- Purpose: connect three socket shells electrically to a metal case roof, and close the gap round the middle socket against radio noise.
- Datum: the circuit board's top face, on the middle socket's centreline. The roof is 9.1 mm up.
- Middle: USB-C shell 8.94 x 3.2 mm with R1.5 corners, standing on the board, 7.3 mm deep.
- Left, seen from inside the case: HDMI shell, centre 17 mm away, 15 mm wide, top 6.2 mm up.
- Right: USB-A shell, centre 17 mm away, 13.1 mm wide, top 6.7 mm up. Its flared lips fill the first 0.3 mm behind the mouth.
- All mouths are in line, 0.2 mm behind the case wall. The wall's opening for the USB-C is 13 x 7.1 mm, centred 1.6 mm up.
- It is fitted to the board first, stuck to the USB-C shell; the roof then closes on it.
- Make 50,000 a year, cheaply.

Three shells at different heights need one soft conductor. Conductive foam follows them all, and a steel-rule die cuts the whole profile from 3 mm sheet, which then stands on edge across the sockets.

A bar 46 mm long lies over the HDMI and USB-A shells. Its top is at 10.3 mm, so the roof squeezes it by 1.2 mm: about 29% over the HDMI and 33% over the USB-A.

Two legs straddle the USB-C shell and reach 8 mm either side of centre, past the 6.5 mm half-width of the opening, so they cover it above the board. They end 0.3 mm above the board until the roof closes. Its 1.2 mm push then sets them on the board, as 10 mm of foam stands in 9.1 mm, so only grounded copper may lie bare under them. The inner corners are R1.5 to follow the shell. Set 0.4 mm behind the mouths, the foam clears the USB-A's lips. A 3 mm wide piece of conductive adhesive tape, on the cut edge that lies on top of the USB-C shell, holds it until the roof closes.

The part in CadQuery (millimetres):

```python
"""Port gasket."""

import cadquery as cq

HEIGHT = 17.5
ROOF = 2
BOARD_TOP = 6.4
BOARD_GAP = 0.3  # from the board up to the legs' ends
PORT_PITCH = 17
GASKET_T = 3
GASKET_SQUEEZE = 1.2
USB_C_SHELL = (8.94, 3.2)
USB_C_Z = 1.6
USB_A_SHELL = (13.1, 5.72)
USB_A_Z = 3.8
HDMI_MOUTH = (14, 4.55)
HDMI_SHEET = 0.5
HDMI_Z = 3.4


def rounded_prism(corners, thickness):
    """Each corner is (x, y, radius)."""
    body = cq.Workplane("XY").polyline([(x, y) for x, y, _ in corners]).close().extrude(thickness)
    for x, y, radius in corners:
        corner = cq.selectors.NearestToPointSelector((x, y, thickness / 2))
        body = body.edges("|Z").edges(corner).fillet(radius)
    return body


def gasket_corners():
    """A bar over the HDMI and USB-A sockets, with two legs astride the USB-C socket; y = 0 is the board's top face."""
    top, foot, end, leg = HEIGHT - ROOF - BOARD_TOP + GASKET_SQUEEZE, BOARD_GAP, PORT_PITCH + 6, 8
    hdmi, usb_a = HDMI_Z + HDMI_MOUTH[1] / 2 + HDMI_SHEET, USB_A_Z + USB_A_SHELL[1] / 2
    side, data = USB_C_SHELL[0] / 2, USB_C_Z + USB_C_SHELL[1] / 2
    return [(-end, top, 0.5), (-end, hdmi, 0.5), (-leg, hdmi, 0.5), (-leg, foot, 0.5), (-side, foot, 0.5), (-side, data, 1.5),
            (side, data, 1.5), (side, foot, 0.5), (leg, foot, 0.5), (leg, usb_a, 0.5), (end, usb_a, 0.5), (end, top, 0.5)]


result = rounded_prism(gasket_corners(), GASKET_T)
```
